A servo lies flat inside a drone's wing and another inside its tail. Its arm sticks out through the skin, and needs a removable cover that keeps off the wind and knocks. The same cover serves both places: two per aircraft, 400 a year.

Datum: the servo's axis at its arm, x aft, y along the axis, depth measured outward.

- The skin's outside is flat and lies at depth 6.6 mm. The land is cut to your outline.
- The opening to be covered is 44 × 40 mm, centred at x 8, y 15.
- Pilot holes for 2.2 mm tapping screws: x −17 and 33, y −15 and 38.
- The arm reaches 17.8 mm from the axis and swings up to about 40° each way. A 2 mm pushrod runs aft from it to a horn 55 mm behind.

Air flows past at up to 30 m/s.

The cover is a 1 mm plate of 58 × 61 mm with a half-cone blister. The shape is thin and hollow, and the number is small, so I print it in PA12 and paint it.

The arm's tip stands 11.2 mm outside the skin. The blister rises to 17 mm and leaves about 4 mm over the tip. It is up to 24 mm wide, for the arm and the pushrod beside it.

The blister starts low and narrow at x −30, ahead of the arm, so air meets a slope. It stays open at the back, because the pushrod has to run out to its horn and move up and down.

Four 2.5 mm holes match the pilots. The plate's corners are rounded by 4 mm.

The part in FreeCAD (millimetres):

```python
"""Right servo cover. Outward is -z, so the skin's outside lies at z = -6.6."""

import math
import FreeCAD as App
import Part
from FreeCAD import Vector

CLEAR = {2.2: 2.5, 2.9: 3.2, 3: 3.4, 4: 4.5, 5: 5.5}
SERVO_DEPTH = 6.6  # from the skin's outside to the servo's axis
COVER_SCREWS = [(x, y) for x in (-17, 33) for y in (-15, 38)]
COVER = (8, 11.5, 58, 61)  # centre and size
COVER_T = 1
FAIRING_Y = 1
FAIRING = [(-30, 3, 2), (-16, 10, 12), (0, 12, 15.5), (45, 12, 16)]  # x, half width, height


def even(rows, count, sizes):
    """Rows at even steps, on curves that pass through the given ones and never overshoot them."""
    steps = [math.hypot(b[0] - a[0], max(abs(b[i] - a[i]) for i in sizes)) for a, b in zip(rows, rows[1:])]
    rates = [[(v - u) / h for u, v in zip(a, b)] for a, b, h in zip(rows, rows[1:], steps)]
    slopes = [rates[0], *([2 * p * q / (p + q) if p * q > 0 else 0 for p, q in zip(a, b)] for a, b in zip(rates, rates[1:])), rates[-1]]
    out = []
    for i in range(count):
        s, k = i * sum(steps) / (count - 1), 0
        while k < len(steps) - 1 and s > steps[k]:
            s, k = s - steps[k], k + 1
        t, h = s / steps[k], steps[k]
        out.append(tuple((1 + 2 * t) * (1 - t) ** 2 * a + t * (1 - t) ** 2 * h * p + t * t * (3 - 2 * t) * b + t * t * (t - 1) * h * q
                         for a, b, p, q in zip(rows[k], rows[k + 1], slopes[k], slopes[k + 1])))
    return out


def spline(points):
    curve = Part.BSplineCurve()
    curve.interpolate(Points=points, Parameters=[float(i) for i in range(len(points))])
    return curve.toShape()


def fairing(wall):
    """The half cone over the servo's arm and the pushrod, open aft."""
    wires = []
    for x, half, high in even(FAIRING, 12, (1, 2)):
        x += wall * (1 + max(0, -x / 30))
        top = [Vector(x, FAIRING_Y + (half - wall) * math.cos(a), -SERVO_DEPTH + wall * 0.2 - (high + COVER_T - wall * 0.8) * math.sin(a)) for a in (k * math.pi / 8 for k in range(9))]
        wires.append(Part.Wire([spline(top), Part.makeLine(top[-1], top[0])]))
    loft = Part.makeLoft(wires, True, False, False, 8)

    # The loft's flat side is a spline surface: a true plane there merges with the cover's
    flat = min(loft.Faces, key=lambda f: f.BoundBox.ZLength)
    outline = [e.Curve.toShape(e.FirstParameter, e.LastParameter) for e in flat.OuterWire.OrderedEdges]
    plane = Part.Face(Part.Wire(outline))
    solid = Part.Solid(Part.Shell([f for f in loft.Faces if not f.isSame(flat)] + [plane]))
    if solid.Volume < 0:
        solid.reverse()
    return solid


def make_right_servo_cover():
    x, y, length, width = COVER
    cover = Part.makeBox(length, width, COVER_T, Vector(x - length / 2, y - width / 2, -SERVO_DEPTH - COVER_T))
    cover = cover.makeFillet(4, [e for e in cover.Edges if e.BoundBox.ZLength > COVER_T / 2])
    for sx, sy in COVER_SCREWS:
        cover = cover.cut(Part.makeCylinder(CLEAR[2.2] / 2, COVER_T + 2, Vector(sx, sy, -SERVO_DEPTH - COVER_T - 1)))
    return cover.fuse(fairing(0)).cut(fairing(COVER_T)).removeSplitter()


result = make_right_servo_cover()
Part.show(result)
```
